The nose of a 715 g quadcopter scrapes and strikes the ground at landings, and needs a soft guard beneath it, 2,000 a year. Taking z up from the ground, y aft and x left from the aircraft's centre, the nose plate lies at z = 3 to 5 mm with its front edge at y = −83.5 between x = ±15.5, and offers 2.5 mm holes at (±5, −79.5). M3 button screws with heads 5.7 × 1.65 mm come up at (±14.75, −71), their heads seated at z = 2 and clamping the plate firmly; above the guard's front, two camera plates at x = ±9.5 to ±12 have their lower edges at z = 5.

Soft material under a screw head creeps and lets the screw loosen. The guard is moulded in TPU, so its two screw holes are 4.92 mm, to grip 5 mm metal sleeves 1 mm long that carry the clamp. Below them, pockets 6.2 mm wide and 2 mm deep keep the heads 0.35 mm off the ground.

The body is 3 mm thick, the full height between the ground and the plate. Two lugs run forward to y = −89, 5.5 mm ahead of the plate's edge. On each a step rises 1.8 mm to cover that edge, and stops 0.2 mm under the camera plates. The steps taper by 3° so that they leave the mould.

Two 2.3 mm pegs enter the plate's holes and place the guard while the screws go in. Their chamfered tips help them find the holes. All the pockets and pegs point up or down, so a plain two-part mould, parted at the body's top face, suits it. TPU clings to straight walls, though, so the body's 3 mm sides, the pockets and the pegs have 1° of draft: the sides narrow and the pockets widen toward the ground, and the pegs narrow toward their tips. That moves no face by more than 0.06 mm. Only the sleeve holes stay straight, to grip the sleeves evenly; they are just 1 mm long.

The model, in build123d:

```python
"""Bumper."""

from build123d import *

BASE = (Align.CENTER, Align.CENTER, Align.MIN)
SIDES = (1, -1)
PLATE_T = 2
BUMPER_T = 3
FRONT_POST = (14.75, -71)
HEAD_CLEAR = 6.2  # round the head of an M3 button screw
LEAD_IN = 0.3
SLEEVE_D, SOFT_PRESS = 5, 0.08  # a metal sleeve carries the clamp of each screw that passes through TPU
PEG_D = 2.5
PEG_H = 1.8
PEG_PLAY = 0.2
DRAFT, DRAFT_SLOPE = 1, 0.0175  # in degrees, and as a slope; the mould parts at the body's top face


def pair(x, y):
    return [(side * x, y) for side in SIDES]


def flipped(corners):
    return [(-x, y, r) for x, y, r in reversed(corners)]


def both_sides(half):
    return half + flipped(half)


def rounded(corners):
    """A face from corners (x, y, radius)."""
    if sum(a[0] * b[1] - b[0] * a[1] for a, b in zip(corners, corners[1:] + corners[:1])) < 0:
        corners = corners[::-1]
    with BuildSketch() as shape:
        Polygon(*[c[:2] for c in corners], align=None)
        for x, y, radius in corners:
            if radius:
                fillet(shape.vertices().sort_by_distance((x, y, 0))[0], radius)
    return shape.sketch


BUMPER_EDGE = [(6.5, -84.5, 0.8), (6.5, -89, 1), (15.5, -89, 1), (15.5, -79, 2), (19.5, -74.5, 3), (19.5, -66, 4), (10, -66, 3), (7, -75, 3)]
LUG_STEP, LUG_STEP_AT = (6, 2.5), (11, -85)  # a step on each lug covers the nose plate's edge
HEAD_POCKET_H, BUMPER_PEG = 2, (5, -79.5)


def peg(hole, height):
    """It locates a soft piece in a hole of a plate."""
    with BuildPart() as part:
        Cone((hole - PEG_PLAY) / 2, (hole - PEG_PLAY) / 2 - height * DRAFT_SLOPE, height, align=BASE)
        chamfer(part.edges().group_by(Axis.Z)[-1], LEAD_IN)
    return part.part


with BuildPart() as bumper:
    extrude(rounded(both_sides(BUMPER_EDGE)), amount=BUMPER_T, taper=-DRAFT)  # widens upward, to the parting line
    with BuildSketch(Plane.XY.offset(BUMPER_T)):
        with Locations(*pair(*LUG_STEP_AT)):
            RectangleRounded(*LUG_STEP, 0.6)
    extrude(amount=PLATE_T - 0.2, taper=3)
    with Locations(*[(x, y, BUMPER_T) for x, y in pair(*BUMPER_PEG)]):
        add(peg(PEG_D, PEG_H))
    with Locations(*pair(*FRONT_POST)):
        Hole((SLEEVE_D - SOFT_PRESS) / 2)
        Cone(HEAD_CLEAR / 2 + HEAD_POCKET_H * DRAFT_SLOPE, HEAD_CLEAR / 2, HEAD_POCKET_H, align=BASE, mode=Mode.SUBTRACT)

result = bumper.part
```
